Under a rail cart's deck, a lengthwise bar beside the battery needs support halfway along. Your bracket carries it from the main beam. Two per cart, 200 a year.

Measure X from the cart's centre line and Z from the floor.

- The bar's outer face is at X 315, from Z 438 to 558.
- The main beam's web has its near face at X 650. The beam's bottom flange sticks out to X 615, with its top at Z 125; a weld runs along the corner of web and flange.
- The deck's underside is at Z 558.
- A steel pipe of 42.4 mm, centred at X 560 and Z 340, runs through lengthwise and is slid in from the end.

The bar brings down up to 118 kN, when the cart's full load of 12 t stands on one foot right over it. All joints are welded, and the cart works outdoors.

The job is to carry 118 kN sideways over 335 mm with little deflection. A single upright plate does that, cut by plasma from 20 mm S235.

It is 120 mm high at the bar, just enough to back its full depth, where 118 kN gives 49 MPa in shear. From there the lower edge slopes down to the beam's flange. At the web the bracket meets 418 mm of height, so the bending stress is 118 kN x 335 mm over 582,000 mm³, or 68 MPa; along the slope it peaks at about 71 MPa. A deeper inner end would add weight where the moment is small.

The lower corner is cut off by 15 mm to clear the weld between web and flange.

The pipe passes through a 44 mm hole, which gives it 1.6 mm of play for sliding in. The hole's centre is 0.8 mm above the pipe's, because the pipe lies on the bottom of the hole.

The model, in CadQuery:

```python
"""Bay bracket, drawn lying flat: X from the cart's centre line, Y is the height from the floor."""

import cadquery as cq

beam_x = 750  # middle of each long beam, and of its wheels
deck_top = 570
deck_t = 12
under = deck_top - deck_t
web_t = 20
flange_t = 25
snipe = 15
channel = (120, 55, 10)  # depth, flange, wall
channel_z = under - channel[0]
box_half, beam_half, belly_z = 100, 135, 100
floor_z = belly_z + flange_t
cross_half = beam_x - box_half
stringer_x = 315
conduit_d = 42.4
conduit_z = 340
conduit_hole = 44
long_conduit_x = 560
conduit_hole_z = conduit_z + (conduit_hole - conduit_d) / 2  # the pipes lie at the bottom of their holes


def cut_plate(corners, t, holes=()):
    """A plate about its middle plane; holes are (x, y, diameter)."""
    plate = cq.Workplane("XY").polyline(corners).close()
    for x, y, d in holes:
        plate = plate.moveTo(x, y).circle(d / 2)
    return plate.extrude(t / 2, both=True)


corners = [(stringer_x, under), (stringer_x, channel_z), (beam_x - beam_half, floor_z), (cross_half - snipe, floor_z),
           (cross_half, floor_z + snipe), (cross_half, under)]

result = cut_plate(corners, web_t, [(long_conduit_x, conduit_hole_z, conduit_hole)])
```
